- Drives the hollow input of the reducer that turns a robot on its base.
- Datum: the end face of the reducer's input. The input is 54 mm across there, over a length of 6.6 mm, with a 36 mm bore and six M4 threads, 7.5 deep, on a 45 mm circle. The reducer's fixed housing begins 7 mm behind the face.
- Belt: HTD 3M, 9 mm wide, its middle 2.3 mm out from the face. The motor's pulley has 40 teeth and flanges; the input must turn 1.6 times slower than the motor.
- A cable sleeve, 34 mm across, passes through the bore and turns slowly with the robot.
- The belt is already looped round the motor's pulley when this part goes in.
- Up to 3000 rpm and 2.7 N m (137 N m over a 50:1 reducer).
- 150 a year.

A ratio of 1.6 to a 40-tooth pulley means 64 teeth. Toothed bar in aluminium is turned to length and bored, so no teeth need cutting; hard anodising protects them from the belt.

The tooth face is 10 mm wide for the 9 mm belt. The belt's middle lies so close to the input's end that the pulley becomes a cup: 2.7 mm of it reach back over the 54 mm end and centre it, 4.3 mm short of the housing. At the tooth roots, 28.9 mm from the axis, 1.9 mm of wall remain there. With 60 teeth there would be none.

The 7.3 mm floor has six 4.3 mm holes. M4x12 screws through it find 4.7 mm of thread. A 36 mm bore continues the input's own and leaves 1 mm round the cable sleeve.

There are no flanges, so the pulley can be pushed into the slack belt last. The motor's pulley guides the belt.

CAD program (CadQuery, mm):

```python
"""Driven pulley 1."""

import math
import cadquery as cq

LEAD_IN = 0.5  # chamfer at the mouth of a seat
CLEAR = {4: 4.5}
INPUT_END, INPUT_BORE, INPUT_SEAT = -39.5, 36, 54  # the reducer's input: its end from the seat, bore, outside diameter
FIXING_PCD, FIXING_COUNT, FIXING_THREAD = 45, 6, 4
BELT_DRIVEN, BELT_WIDTH = 64, 9  # teeth of the driven pulley; width of the belt
BELT_PITCH = 3
BELT_LAND = 0.38
GROOVE_DEEP, GROOVE_ROOT, GROOVE_TIP, GROOVE_MOUTH = 1.25, 0.9, 0.25, 2.4  # the H3M groove of ISO 13050: depth, radii, and width where the tips run out
PULLEY_LIFT, PULLEY_HUB, PULLEY_CHEEK, PULLEY_SPARE = 3.5, 7.5, 1.2, 1  # above the motor's flange; hub; flanges; face beyond the belt's width
MOTOR_DROP = 59  # from the seat of a hollow reducer down to its motor's flange


def polar(r, degrees):
    return r * math.cos(math.radians(degrees)), r * math.sin(math.radians(degrees))


def pitch_r(teeth):
    return teeth * BELT_PITCH / (2 * math.pi)


def belt_rise(width):
    """From the motor's flange to the middle of the belt."""
    return PULLEY_LIFT + PULLEY_HUB + PULLEY_CHEEK + (width + PULLEY_SPARE) / 2


def groove_points(teeth):
    """One groove about the x axis: tip arc, flank, root arc, flank, tip arc."""
    r = pitch_r(teeth) - BELT_LAND
    half = math.degrees(GROOVE_MOUTH / 2 / r)
    x, y = polar(r - GROOVE_TIP, half)
    root = r - GROOVE_DEEP + GROOVE_ROOT
    land = 180 / teeth
    wall = math.degrees(math.atan2(y, root - x) - math.acos((GROOVE_TIP + GROOVE_ROOT) / math.hypot(root - x, y)))
    arcs = [
        (x, -y, GROOVE_TIP, (-land, (wall - land) / 2, wall)),
        (root, 0, -GROOVE_ROOT, (wall, 0, -wall)),
        (x, y, GROOVE_TIP, (-wall, (land - wall) / 2, land)),
    ]
    points = []
    for cx, cy, size, angles in arcs:
        for angle in angles:
            dx, dy = polar(size, angle)
            points.append((cx + dx, cy + dy))
    return points


def toothed(teeth, low, high):
    """Flared grooves with a round root, between teeth with rounded tips."""
    groove = groove_points(teeth)
    profile = cq.Workplane("XY", origin=(0, 0, low)).moveTo(*groove[0])
    for k in range(teeth):
        p = [polar(math.hypot(x, y), math.degrees(math.atan2(y, x)) + 360 * k / teeth) for x, y in groove]
        if k:
            profile = profile.lineTo(*p[0])
        profile = (
            profile.threePointArc(p[1], p[2])
            .lineTo(*p[3])
            .threePointArc(p[4], p[5])
            .lineTo(*p[6])
            .threePointArc(p[7], p[8])
        )
    return profile.close().extrude(high - low)


def pulley_span():
    """The two faces of a driven pulley, from the end of the reducer's input."""
    middle, half = belt_rise(BELT_WIDTH) - MOTOR_DROP - INPUT_END, (BELT_WIDTH + PULLEY_SPARE) / 2
    return round(middle - half, 1), round(middle + half, 1)


def make_driven_pulley():
    """A toothed cup that is centred on the input's end and screwed to it."""
    low, high = pulley_span()
    return (
        toothed(BELT_DRIVEN, low, high)
        .faces(">Z")
        .workplane(origin=(0, 0, high))
        .cboreHole(INPUT_BORE, INPUT_SEAT, high)
        .faces(">Z")
        .edges(cq.selectors.RadiusNthSelector(-1))
        .chamfer(LEAD_IN)
        .faces(">Z")
        .workplane(offset=-high, origin=(0, 0, high))
        .polarArray(FIXING_PCD / 2, 0, 360, FIXING_COUNT)
        .hole(CLEAR[FIXING_THREAD] - 0.2)
    )


result = make_driven_pulley()
```
